Forty cooling fans a year are wanted for an air-cooled twin that runs clockwise, seen from above, at up to 8,500 rpm. The fan sits on a hub flange 62 mm across, centred by a 40 mm spigot, and is held by four M4 screws at 25 mm radius. Measured up from that flange, a fixed inlet ring with a 92 mm eye begins at 24 mm. The shroud leaves a space 150 mm across. Air enters through the eye and must leave outward. The underside also has to close a 4.1 mm magnet pocket in the flange, at 26 mm radius and 17° from one screw.

Curved vanes at 40 a year point to powder printing in PA12, with no mould to pay for. The speed allows it: at the 62 mm rim the air and plastic move at 55 m/s, and 1,010 × 55² gives about 3 MPa of hoop stress. The vanes bear more, as they stand on the disc by one edge and are flung outward. Near the tip, at 60 mm radius, a millimetre of vane has 0.044 g and pulls with 2.1 N. It lies 60° off the radius there, so 1.8 N bends it at a lever of 9 mm; over a root section of 2.4² / 6 = 0.96 mm³ that is 17 MPa. Printed PA12 breaks at about 45 MPa, so the vanes hold with over twice in hand.

A 4 mm disc, 124 mm across, carries eight vanes 2.4 mm thick and 18 mm high. They start under the eye and sweep back against the rotation as they run out to about 61 mm. Their tops end at 22 mm, 2 mm below the inlet ring.

The disc is bored 40.4 mm for the spigot and stays solid over the magnet pocket. Nylon creeps under a screw head, so the four holes are 6.3 mm, to take steel sleeves as long as the disc is thick. The screws clamp the sleeves, and the fan keeps its place.

The model, in build123d:

```python
"""Fan."""

import math
from build123d import *

LEAD_IN = 0.4
FAN_SCREW_R = 25
SLEEVE_HOLE = 6.3


def outline(*corners):
    """A face through corners (x, y) or (x, y, radius)."""
    with BuildSketch() as sketch:
        Polygon(*[c[:2] for c in corners], align=None)
        for x, y, r in (c for c in corners if len(c) > 2):
            fillet(sketch.vertices().sort_by_distance((x, y, 0))[0], r)
    return sketch.sketch


def turned(start, outside, inside=(), edge=LEAD_IN):
    """Revolves steps (diameter, up to z) about z from start; outer corners are chamfered."""
    def stairs(steps):
        return [(d / 2, z) for (d, top), low in zip(steps, [start] + [s[1] for s in steps]) for z in (low, top)]
    ring = stairs(outside) + stairs(inside or [(0, outside[-1][1])])[::-1]
    points = []
    for a, b, c in zip(ring[-1:] + ring, ring, ring[1:] + ring[:1]):
        u, v = Vector(a) - Vector(b), Vector(c) - Vector(b)
        if edge and b[0] and v.cross(u).Z > 0 and min(u.length, v.length) > 2.4 * edge:
            points += [tuple(Vector(b) + w.normalized() * edge)[:2] for w in (u, v)]
        else:
            points.append(b)
    revolve(Plane.XZ * outline(*points), Axis.Z)


def polar(r, degrees):
    return r * math.cos(math.radians(degrees)), r * math.sin(math.radians(degrees))


with BuildPart() as fan:
    turned(0, [(124, 4)], [(40.4, 4)], edge=0)
    with BuildSketch(Plane.XY.offset(4)):
        with PolarLocations(0, 8):
            SlotArc(Edge.make_three_point_arc(polar(35, 0), polar(48, 8), polar(60, 22)), 2.4)
    extrude(amount=18)
    with PolarLocations(FAN_SCREW_R, 4, 45):
        Hole(SLEEVE_HOLE / 2)

result = fan.part
```
